A reduction gear in the wheel drive of a small floor robot; 400,000 are needed a year.
- Runs on a fixed steel pin of 2 mm. Datum: the pin's axis, z 0 at the lower boss face. The upper boss face is at z 7.3.
- Driven by a pinion of module 0.5, 12 teeth, shift +0.3, 12 mm away, z -0.2 to 3.1. It must turn at a third of that pinion's speed.
- Drives a wheel of module 0.6, 30 teeth, shift -0.3, 12 mm away on the other side, z 3.3 to 6.8, again 3 to 1. That wheel's tip radius is 9.4.
- Tooth load where it drives that wheel: 7 N running, 24 N at a stall.
- About 560 rpm, greased, in a closed case.

The ratios and centre distances settle the teeth: 36 of module 0.5 below, 10 of module 0.6 above, with shifts that mirror their mates'. What is left is widths, web and material.

The large wheel is 2.7 mm wide and must end below z 3.3, where the next wheel sweeps over it. The pinion is 4.2 mm tall and covers the mating wheel's full 3.5 mm. At a stall its tooth root sees 24 / (3.5 x 0.6 x 0.25) = 46 MPa, and about 13 running. Acetal yields near 65 and slides well on a steel pin.

It is moulded in one piece with a pin gate on the web side. A ring recess, 1.1 mm deep, leaves a 1.6 mm web, which keeps the wall even so the teeth shrink evenly. The bore is 2.2 mm for a free fit, and the total height of 6.9 mm leaves 0.4 of end play.

CAD program (build123d, mm):

```python
"""Second gear."""

from math import acos, cos, degrees, pi, radians, sin, tan
from build123d import *

DRAFT = 0.6
PLAY = 0.2  # on the diameter of a moulded running fit
COMPOUND = (0.5, 36, -0.3)
SECOND_PINION = (0.6, 10, 0.3)
GEAR_W = 2.7
SECOND_H = 6.9
PIN_D = 2


def discs(d, *places):
    with BuildSketch() as sketch:
        with Locations(*(places or [(0, 0)])):
            Circle(d / 2)
    return sketch.sketch


def outline(points, r=0):
    """A closed outline; a point given as a pair of points is an arc through the first to the second."""
    edges, here = [], points[0]
    for there in [*points[1:], points[0]]:
        if isinstance(there[0], tuple):
            edges.append(Edge.make_three_point_arc(here, *there))
            there = there[1]
        elif there != here:
            edges.append(Edge.make_line(here, there))
        here = there
    with BuildSketch() as sketch:
        add(Face(Wire(edges)))
        if r:
            fillet(sketch.vertices(), r)
    return sketch.sketch


def polar(r, heading, about=(0, 0)):
    return about[0] + r * cos(radians(heading)), about[1] + r * sin(radians(heading))


def prisms(sketches, z0, z1, draft=DRAFT, on=Plane.XY):
    """Sketches at z0 extruded to z1, narrowing by the draft."""
    solids = []
    for sketch in sketches if isinstance(sketches, list) else [sketches]:
        for face in sketch.faces():
            face = face if face.normal_at().Z > 0 else -face
            solid = extrude(face, amount=abs(z1 - z0), taper=draft, mode=Mode.PRIVATE).solid()
            solids.append(on.location * Pos(0, 0, z0) * (solid if z1 > z0 else solid.mirror(Plane.XY)))
    return solids


def pad(sketches, z0, z1, draft=DRAFT, on=Plane.XY):
    add(prisms(sketches, z0, z1, draft, on))


def pocket(sketches, z0, z1, draft=DRAFT, on=Plane.XY):
    add(prisms(sketches, z0, z1, draft, on), mode=Mode.SUBTRACT)


def plate(sketches, z0, z1, on=Plane.XY):
    pad(sketches, z0, z1, 0, on)


def pierce(sketches, z0, z1, on=Plane.XY):
    pocket(sketches, z0, z1, 0, on)


def teeth(gear):
    """Involute teeth at 20 degrees with round roots, one of them on the x axis."""
    module, count, shift = gear
    pitch = module * count / 2
    base, tip, root = pitch * cos(radians(20)), tip_r(gear), pitch - module * (1.25 - shift)
    involute = lambda angle: tan(angle) - angle
    half = lambda r: degrees((pi / 2 + 2 * shift * tan(radians(20)) - 0.1) / count + involute(radians(20)) - involute(acos(min(base / r, 1))))
    at = lambda k, r, side: polar(r, 360 * (k % count) / count + side * half(r))
    low = max(base, root + 0.35 * module)
    mid, points = (low + tip) / 2, [at(0, low, -1)]
    for k in range(count):
        points += [(at(k, mid, -1), at(k, tip, -1)), at(k, tip, 1), (at(k, mid, 1), at(k, low, 1)), (polar(root, 360 * (k + 0.5) / count), at(k + 1, low, -1))]
    return outline(points)


def tip_r(gear):
    module, count, shift = gear
    return module * (count / 2 + shift + 0.9)


large = COMPOUND
width = GEAR_W
small = SECOND_PINION
height = SECOND_H

with BuildPart() as gear:
    plate(teeth(large), 0, width)
    pierce(discs(2 * tip_r(large) - 8.4 * large[0]) - discs(2 * tip_r(small) - 3.4 * small[0]), 0, width - 1.6)
    plate(teeth(small), width, height)
    pierce(discs(PIN_D + PLAY), 0, height)

result = gear.part
```
